- One of two posts, 62 mm apart, on which a robot's emergency stop bar slides down when struck.
- Heights are from the upper face of a 2.5 mm steel sheet that carries the posts.
- The sheet has a reamed hole, 8 H7, for each post. Its underside is open for fixing.
- The bar's underside rests at 12.5 mm and moves down 5 mm to trip the switch, whose plunger, as drawn, then meets the floor of its housing. Its top is at 74.5 mm.
- Each post runs in polymer bushes of 10 mm bore, which fill the bar's lowest 40 mm.
- The bar must never jam, even when struck at one end.
- Loads: a blow of 1 kN downward, which must not reach the switch, and a sideways push of 200 N at the bar's top, each shared by both posts.
- Indoors, wiped with cleaners, no grease.
- 600 a year.

The post has to guide, locate and act as a stop, all on one axis, which makes it a turned part. Stainless 303 cuts cleanly and needs no coating that would wear in the bushes.

The shank is 9.7 mm, 0.3 mm under the bushes, so small errors between the two posts do not bind the bar. It reaches 55 mm and so fills the bushes over the whole stroke. A sideways 100 N at the bar's top gives 6.7 N m at the collar, or 81 MPa in the section that the screw's hole leaves.

The collar, 15 mm across and 7.2 mm high, catches the bar 0.3 mm past its stroke. That is too late for a switch whose plunger bottoms at 5 mm, like the one in the brief: a hard blow lands in the switch first. A collar over 7.5 mm high would spare the switch but stop the bar short of the 5 mm that trip it. So the switch's designer is asked for one that trips at 5 mm and lets its plunger go on to 6 mm; the blow then ends on the collar, with 0.7 mm left under the plunger. No post is made until such a switch is chosen.

Below it, a 7.96 mm pilot sets the position. It is 2 mm long, shorter than the sheet is thick, so an M5 flange bolt from beneath clamps the sheet against the collar. Its flange, 11.8 mm across, spans the 8 mm hole, which the 8.5 mm head of a plain cap screw would barely cover. The thread is 12 mm deep.

The part in CadQuery (millimetres):

```python
"""Guide post."""

import cadquery as cq

TAP_DRILL = {3: 2.5, 4: 3.3, 5: 4.2, 6: 5, 8: 6.8}
STOP_LOW = 1078
STOP_TRAVEL = 5
BRIDGE_TOP = 1065.5
STOP_POST_D, STOP_POST_L, STOP_COLLAR, STOP_POST_THREAD = 9.7, 55, (15, STOP_LOW - BRIDGE_TOP - STOP_TRAVEL - 0.3), (5, 12, 16)  # the collars take a blow 0.3 past the stroke
STOP_PILOT, STOP_PILOT_L, STOP_PILOT_PLAY = 8, 2, 0.04  # the posts stand in reamed holes of the bridge


def turned(profile):
    """A profile of (radius, z) revolved about z."""
    return cq.Workplane("XZ").polyline(profile).close().revolve(360, (0, 0), (0, 1))


def tapped(d, thread, drilled):
    """A blind tapped hole from z = 0 upward, with the drill's point."""
    r = TAP_DRILL[d] / 2
    return turned([(0, 0), (d / 2, 0), (d / 2, thread), (r, thread), (r, drilled), (0, drilled + 0.6 * r)])


STOP_POST = [(STOP_POST_D / 2 - 1, STOP_POST_L), (STOP_POST_D / 2, STOP_POST_L - 1), (STOP_POST_D / 2, STOP_COLLAR[1]), (STOP_COLLAR[0] / 2, STOP_COLLAR[1])]
PILOT_R = (STOP_PILOT - STOP_PILOT_PLAY) / 2
STOP_POST_FOOT = [(PILOT_R - 0.3, -STOP_PILOT_L), (PILOT_R, 0.3 - STOP_PILOT_L), (PILOT_R, 0), (STOP_COLLAR[0] / 2, 0)]

post = turned([(0, STOP_POST_L), *STOP_POST, *STOP_POST_FOOT[::-1], (0, -STOP_PILOT_L)])
post = post.cut(tapped(*STOP_POST_THREAD).translate((0, 0, -STOP_PILOT_L)))

result = post
```
